Two equal toothed wheels link a servo motor to a ball screw. Lengths are from the wheel's inner end, the one toward the bearings.

- Belt: HTD, 3 mm pitch, 15 wide, 105 teeth; the shafts are 103.5 mm apart.
- Torque up to 2.11 N m, at 6,780 rpm.
- A clamping bush joins it to the shaft: 14 mm outside and 11 long, starting 0.5 mm from the inner end. Then come a flange 23 across and 3 thick, and screw heads 2.5 high. A key must reach these from the outer end.
- The belt is kept on by two loose sheet rings, 1 mm thick, 27.2 bore, 38 outside, which have to be fixed to the wheel for good.
- Room along the shaft: 25 mm.
- The air is dusty, and it runs without oil.
- 3,000 a year.

The belt is 315 mm long. Less two spans of 103.5 mm, that leaves 108 mm, so each wheel has 36 teeth. Peak belt force is 2.11 / 0.0172 = 123 N over 18 teeth in mesh, easy for aluminium.

I start from toothed bar in 6061-T6, saw it, and turn and bore both ends. No teeth are cut one wheel at a time. The toothed face is 16.5 mm, for a 15 mm belt.

The bush's flange and screws would stand out, so they are sunk in a recess 25 across. This leaves 3 mm of wall under the tooth roots, and an 11 mm hub with thick metal round the bush, which swells as it clamps.

Each sheet ring sits on a 27 mm seat, 1 mm long. A thin rim beyond it is rolled outward over the ring by about half a millimetre. That needs no screws, and the whole wheel is 19.5 mm long.

The part in CadQuery (millimetres):

```python
"""Pulley. With both rims rolled over its sheet rings, which are not drawn.

The origin is on the axis at mid-length: the inner end is at z = -9.75, and the recess opens toward +Z, the outer end."""

import math
import cadquery as cq

LEAD_IN = 0.3
SHEET = 1
BELT_PITCH = 3
BELT_LAND = 0.38
TEETH = 36
PULLEY_FACE = 16.5
PULLEY_BORE = 14
PITCH_R = TEETH * BELT_PITCH / (2 * math.pi)
TOOTH_R, TOOTH_DEPTH, TOOTH_TIP_R = 0.95, 1.28, 0.25  # HTD 3M groove
FLANGE_SEAT_D = 27
BEAD_H = 0.5
BEAD_OVER = 0.6
BEAD_BORE = 25
BUSH_L = 11


def toothed_rim():
    tip = PITCH_R - BELT_LAND
    slot_l = 4 * TOOTH_DEPTH
    grooves = (
        cq.Workplane("XY")
        .polarArray(tip - TOOTH_DEPTH + slot_l / 2, 0, 360, TEETH)
        .slot2D(slot_l, 2 * TOOTH_R)
        .extrude(PULLEY_FACE, both=True)
    )
    return (
        cq.Workplane("XY")
        .circle(tip)
        .extrude(PULLEY_FACE / 2, both=True)
        .cut(grooves)
        .edges("|Z")
        .filter(lambda e: math.hypot(e.Center().x, e.Center().y) > tip - 0.01)
        .fillet(TOOTH_TIP_R)
    )


seat, shoulder = FLANGE_SEAT_D / 2, PULLEY_FACE / 2 + SHEET

rim = (
    cq.Workplane("XY", origin=(0, 0, shoulder))
    .circle(seat + BEAD_OVER)
    .circle(BEAD_BORE / 2)
    .extrude(BEAD_H)
)
recess = (
    cq.Workplane("XY", origin=(0, 0, shoulder))
    .circle(BEAD_BORE / 2)
    .extrude(-(2 * shoulder - BUSH_L))
)
bore = cq.Workplane("XY").circle(PULLEY_BORE / 2).extrude(2 * shoulder, both=True)

wheel = (
    toothed_rim()
    .union(cq.Workplane("XY").circle(seat).extrude(shoulder, both=True))
    .union(rim)
    .union(rim.mirror("XY"))
    .cut(recess)
    .cut(bore)
)

result = (
    wheel.edges("%CIRCLE")
    .filter(lambda e: abs(e.radius() - PULLEY_BORE / 2) < 0.01)
    .chamfer(LEAD_IN)
)
```
